Thin wafers are lapped on both faces at once while this loose, flat holder moves them between two plates. It rolls between a sun gear of 56 teeth and a ring of 160, both module 1.5 with a 20° pressure angle, with its centre 81 mm from the machine's axis. The wafer is 50.8 mm across and 0.28 mm thick at the start; the holder must never be pinched between the plates. The wafer should also sweep at least 7 mm to either side of the holder's path. Each wafer is pressed with up to 15 N and dragged by the abrasive. Water with alumina or diamond, pH 6 to 11, has to reach the lower face too. Four per machine makes 480 a year.

The wafer's 0.28 mm sets the thickness: 0.2 mm leaves 0.08 mm to lap away before the plates touch the carrier. So thin a sheet must be hard to keep its teeth, and stainless against the slurry, so I take hard-rolled 301 strip.

Sun and ring leave (160 − 56)/2 = 52 teeth, 81 mm across the tips. The pocket is 51.3 mm, a loose fit that lets the wafer turn. I set it 8 mm off centre, so each turn of the carrier moves the wafer 8 mm in and out. That leaves 3.5 mm between the pocket and the roots of the teeth at the narrowest place.

On the wide side three 5 mm holes let slurry through to the lower plate.

Blank, pocket and holes are laser-cut. The teeth are hobbed in a stack between two cheeks, which support the thin edges and make 480 a year quick to cut.

The part in FreeCAD (millimetres):

```python
"""Carrier."""

import FreeCAD as App
import Part
from FreeCAD import Vector
from math import acos, atan2, cos, degrees, pi, radians, sin, tan

ROOT_R = 0.6
BACKLASH = 0.1
CARRIER_T = 0.2
POCKET_D, POCKET_OFFSET = 51.3, 8  # the plates' lapping faces are 100 across inside and 225 outside; the wafer runs 2.4 over the inner edge and 1.9 over the outer, so the plates wear flat
SLURRY_HOLE, SLURRY_R, SLURRY_ANGLES = 5, 30, (150, 180, 210)
HEAD_MODULE = 1.5
CARRIER_TEETH = 52


def polar(radius, angle):
    return Vector(radius * cos(radians(angle)), radius * sin(radians(angle)), 0)


def toothed(module, teeth):
    """Involute outline, 20 degrees, with a tooth on +x."""
    pitch, pressure, step = module * teeth / 2, radians(20), 360 / teeth
    base = pitch * cos(pressure)
    outer, inner = pitch + module, pitch - 1.25 * module
    thickness = pi * module / 2 - BACKLASH

    def half(r):
        roll = acos(min(base / r, 1))
        return degrees(thickness / (2 * pitch) + tan(pressure) - pressure - tan(roll) + roll)

    # the root fillet touches the flank's circle and the root circle from outside
    tip, middle, root = [polar(r, half(r)) for r in (outer, pitch, inner)]
    flank = Part.Circle(tip, middle, root)
    center = flank.Center
    to_origin, to_flank = inner + ROOT_R, flank.Radius + ROOT_R
    turn = acos((to_origin**2 + center.Length**2 - to_flank**2) / (2 * to_origin * center.Length))
    angle = degrees(atan2(center.y, center.x) + turn)
    fillet = polar(to_origin, angle)
    start = center + (fillet - center) * (flank.Radius / to_flank)
    end = polar(inner, angle)
    bottom = fillet + ((start + end) * 0.5 - fillet).normalize() * ROOT_R

    falling = [tip, middle, start, bottom, end]
    rising = [Vector(p.x, -p.y, 0) for p in reversed(falling)]
    points = rising + [polar(outer, 0)] + falling + [polar(inner, step / 2), polar(inner, step - angle)]
    sector = [Part.Arc(*points[i:i + 3]).toShape() for i in range(0, len(points) - 1, 2)]
    return Part.Face(Part.Wire([arc.rotated(Vector(0, 0, 0), Vector(0, 0, 1), k * step) for k in range(teeth) for arc in sector]))


carrier = toothed(HEAD_MODULE, CARRIER_TEETH).extrude(Vector(0, 0, CARRIER_T))
carrier = carrier.cut(Part.makeCylinder(POCKET_D / 2, CARRIER_T, Vector(POCKET_OFFSET, 0, 0)))  # wafer pocket 50.8
carrier = carrier.cut([Part.makeCylinder(SLURRY_HOLE / 2, CARRIER_T, polar(SLURRY_R, angle)) for angle in SLURRY_ANGLES])  # slurry passes to the lower plate

result = carrier
Part.show(result)
```
